Two plastic covers meet over the top of a servo, and both need something firm to be screwed to from above. Design the support; it may use the servo's two spare tapped holes.

Datum: the servo's rear face, and on it the line through those holes, which are M2.5 and 22 mm apart. On that face, a raised pad begins 3.3 mm below the line. The servo's case ends 2.8 mm above it. The covers' inside top face lies 10.6 mm above the line. Their four M2.5 screws come down 10 mm to either side of the middle, at 14 and 28 mm forward of the rear face, and reach 4 mm below the covers' inside.

Room: 5 mm behind the rear face, up to 38 mm forward of it, and 38 mm across. A knock may put 30 N on the front screws. The covers' height varies a little from print to print. Twenty a year.

An angle of thin sheet reaches both faces with a single bend. I cut it from 1.21 mm 5052-H32, which bends well at an inside radius of one thickness.

The foot lies flat on the servo's rear face. Its lower edge is 3.1 mm below the hole line, just clear of the raised pad. The top flange lies against the covers' inside and runs 35.2 mm, to 34 mm forward of the rear face. The width is 31 mm.

With 30 N at the front screws, the moment is 30 x 28.6 = 860 N mm. The weakest section is at the foot's two holes, 24.6 mm net, and reaches about 143 MPa against a yield near 190.

The foot's holes are 3.2 mm for M2.5 screws, so the bracket can be shifted to meet the covers before it is tightened.

The sheet is too thin to tap, so four 4.2 mm holes take M2.5 clinch nuts. The free corners have a 2 mm radius.

CAD program (build123d, mm):

```python
"""Top bracket. x runs up from the foot's lower edge, 3.1 mm below the servo's hole line; y runs across from the middle; z runs forward from the foot's back, 1.21 mm behind the servo's rear face."""

import math
from build123d import *

MODULE = 1
OUTPUT_TEETH, IDLER_TEETH, PINION_TEETH = 40, 28, 24
TRAIN_ANGLE = 35
IDLER_AT = (MODULE * (OUTPUT_TEETH + IDLER_TEETH) / 2, MODULE * (OUTPUT_TEETH + 3 * IDLER_TEETH) / 2)
SERVO_AT = IDLER_AT[1] + MODULE * (IDLER_TEETH + PINION_TEETH) / 2


def polar(r, angle):
    return r * math.cos(math.radians(angle)), r * math.sin(math.radians(angle))


def train(along, across=0):
    """u and v of a place along the line of the gear centres."""
    c, s = polar(1, TRAIN_ANGLE)
    return along * c - across * s, along * s + across * c


SERVO_U, SERVO_V = train(SERVO_AT)
SERVO_DEEP = 39
SERVO_END_HOLES = [(x, 49.3) for x in (-11, 11)]
PLATE_TOP_V = 110
COVER_GAP = 0.4
BRACKET_T, BRACKET_W, BRACKET_BEND_R, BRACKET_CORNER_R, BRACKET_END_H, BRACKET_FOOT = 1.21, 31, 1.21, 2, -5, 46.2
BRACKET_HOLE = 3.2  # wide, so that the bracket can be set against the covers
TOP_SCREWS_U, TOP_SCREWS_H, CLINCH_HOLE = (-10, 10), (-11, -25), 4.2


def walk(steps, distance, inward=0):
    """x, y and heading at a distance along a path of straights (length,) and left bends (radius, angle) that starts along x."""
    x = y = heading = 0
    for k, step in enumerate(steps):
        length = step[0] if len(step) == 1 else step[0] * math.radians(step[1])
        run = distance if k == len(steps) - 1 else min(distance, length)
        if len(step) == 1:
            dx, dy = polar(run, heading)
        else:
            turn = math.degrees(run / step[0])
            dx, dy = polar(2 * step[0] * math.sin(math.radians(turn / 2)), heading + turn / 2)
            heading += turn
        x, y, distance = x + dx, y + dy, distance - run
    dx, dy = polar(inward, heading + 90)
    return x + dx, y + dy, heading


def marks(steps):
    """The distances at which the steps of a path begin, and its length."""
    out = [0]
    for step in steps:
        out.append(out[-1] + (step[0] if len(step) == 1 else step[0] * math.radians(step[1])))
    return out


def band(steps, thick, outside=0):
    """The section of a strip that lies inside a path."""
    at = marks(steps)
    with BuildSketch(mode=Mode.PRIVATE) as section:
        with BuildLine():
            for inward in (outside, thick):
                for step, a, b in zip(steps, at, at[1:]):
                    p, m, q = (walk(steps, s, inward)[:2] for s in (a, (a + b) / 2, b))
                    Line(p, q) if len(step) == 1 else ThreePointArc(p, m, q)
            for s in (0, at[-1]):
                Line(walk(steps, s, outside)[:2], walk(steps, s, thick)[:2])
        make_face()
    return section.sketch


BRACKET_OUT_R = BRACKET_BEND_R + BRACKET_T
BRACKET_RISE = PLATE_TOP_V + COVER_GAP - SERVO_V - BRACKET_FOOT
BRACKET_H = -SERVO_DEEP - BRACKET_T
BRACKET_STEPS = [(BRACKET_RISE - BRACKET_OUT_R,), (BRACKET_OUT_R, 90), (BRACKET_END_H - BRACKET_H - BRACKET_OUT_R,)]
BRACKET_HOLES = [(y - BRACKET_FOOT, x) for x, y in SERVO_END_HOLES]
BRACKET_NUTS = [(BRACKET_RISE, u, h - BRACKET_H) for u in TOP_SCREWS_U for h in TOP_SCREWS_H]

with BuildPart() as bracket:
    with BuildSketch(Plane.XZ):
        add(band(BRACKET_STEPS, BRACKET_T))
    extrude(amount=BRACKET_W / 2, both=True)
    fillet(bracket.edges().filter_by(Axis.Z).group_by(Axis.X)[0] + bracket.edges().filter_by(Axis.X).group_by(Axis.Z)[-1], BRACKET_CORNER_R)
    with Locations(*BRACKET_HOLES):
        Hole(BRACKET_HOLE / 2, BRACKET_T)
    with Locations(*[Plane(p, z_dir=(1, 0, 0)) for p in BRACKET_NUTS]):
        Hole(CLINCH_HOLE / 2, BRACKET_T)

result = bracket.part
```
